Keeps rain and damp out of a camera drum that is opened for service.
- The joint is flat. Its outline is a circle of 64 mm radius, cut straight at 42 mm on both sides of the centre.
- One half has a rebate 3.4 mm deep, whose floor lies between 1.2 and 4.4 mm inside the outline. The other has a matching spigot 2.0 mm long. Both widen round the screws.
- Four 2.9 mm screws pass through the joint at ±36 mm across and ±40 mm up.
- The plastic halves are printed and painted, so their faces are slightly uneven, and the screws can't press hard.
- It must seal again after the drum has been opened, from −10 to 40 °C.
- 120 a year.

Rims that meet leave a gap of 3.4 − 2.0 = 1.4 mm. A solid rubber ring would need more force than four small screws in plastic can give, so the seal is soft closed-cell foam. At 2 mm thick it is squeezed by 30%, enough to follow uneven painted faces.

The band is 3 mm wide and starts 1.4 mm inside the outline. It therefore drops into the rebate with 0.2 mm of play and can't creep out between the rims.

At each corner an ear reaches 4.7 mm beyond the screw, which passes through a 3 mm hole. The screw holes then lie within the seal and don't leak past it, and the screws hold the band in place while the drum is closed. Glue on the floor of the rebate keeps it there while the drum is open.

The ring is laser-cut in one piece, without a joint that could open.

The model, in FreeCAD:

```python
"""Drum seal. Squeezed from 2 to 1.4 when the rims of the halves meet.

The origin is the drum's centre: x runs across, z up. The joint lies at y = -16, and the half with the rebate on its +y side.
"""

import math
import FreeCAD as App
import Part
from FreeCAD import Vector

Y = Vector(0, 1, 0)
SEAL = 2
BALL_R = 66
DRUM_HALF = 42
DRUM_SEAM = -16
SEAM_REBATE, SEAM_RIM, SEAM_LAND, DRUM_BOSS = 3.4, 1.2, 3.2, 9.4  # the front half's spigot presses a gasket into a rebate of the back half


def bore(shape, places, d, z0, z1):
    """Holes from z0 to z1 along -Y from each place."""
    return shape.cut([Part.makeCylinder(d / 2, z1 - z0, place - Y * z0, -Y) for place in places])


DRUM_SEATS = [Vector(x, DRUM_SEAM - 3, z) for z in (-40, 40) for x in (-36, 36)]
REBATE_Y = DRUM_SEAM + SEAM_REBATE


def seam_ring(outer, inner, y0, y1):
    """A band between two insets of the seam's outline, with an ear round each screw."""
    height = y1 - y0

    def outline(inset):
        disc = Part.makeCylinder(math.sqrt(BALL_R ** 2 - DRUM_SEAM ** 2) - inset, height)
        half = DRUM_HALF - inset
        return disc.common(Part.makeBox(2 * half, 2 * BALL_R, height, Vector(-half, -BALL_R, 0)))

    ears = []
    for seat in DRUM_SEATS:
        x = seat.x + math.copysign(DRUM_BOSS / 2, seat.x)
        y = seat.z + math.copysign(DRUM_BOSS / 2, seat.z)
        ear = Part.makeBox(2 * DRUM_BOSS, 2 * DRUM_BOSS, height, Vector(x - DRUM_BOSS, y - DRUM_BOSS, 0))
        corners = [e for e in ear.Edges if e.BoundBox.ZLength > height / 2]
        ears.append(ear.makeFillet(DRUM_BOSS / 2, corners))
    opening = outline(inner).cut(ears)
    ring = outline(outer).cut(opening)
    # drawn flat, then stood up so that its thickness runs from y1 down to y0
    ring.Placement = App.Placement(Vector(0, y1, 0), App.Rotation(Vector(1, 0, 0), 90))
    return ring


SEAM_INSIDE = SEAM_RIM + SEAM_LAND

band = seam_ring(SEAM_RIM + 0.2, SEAM_INSIDE, REBATE_Y - SEAL, REBATE_Y)
seal = bore(band, DRUM_SEATS, 3, -10, 0)

result = seal.removeSplitter()
Part.show(result)
```
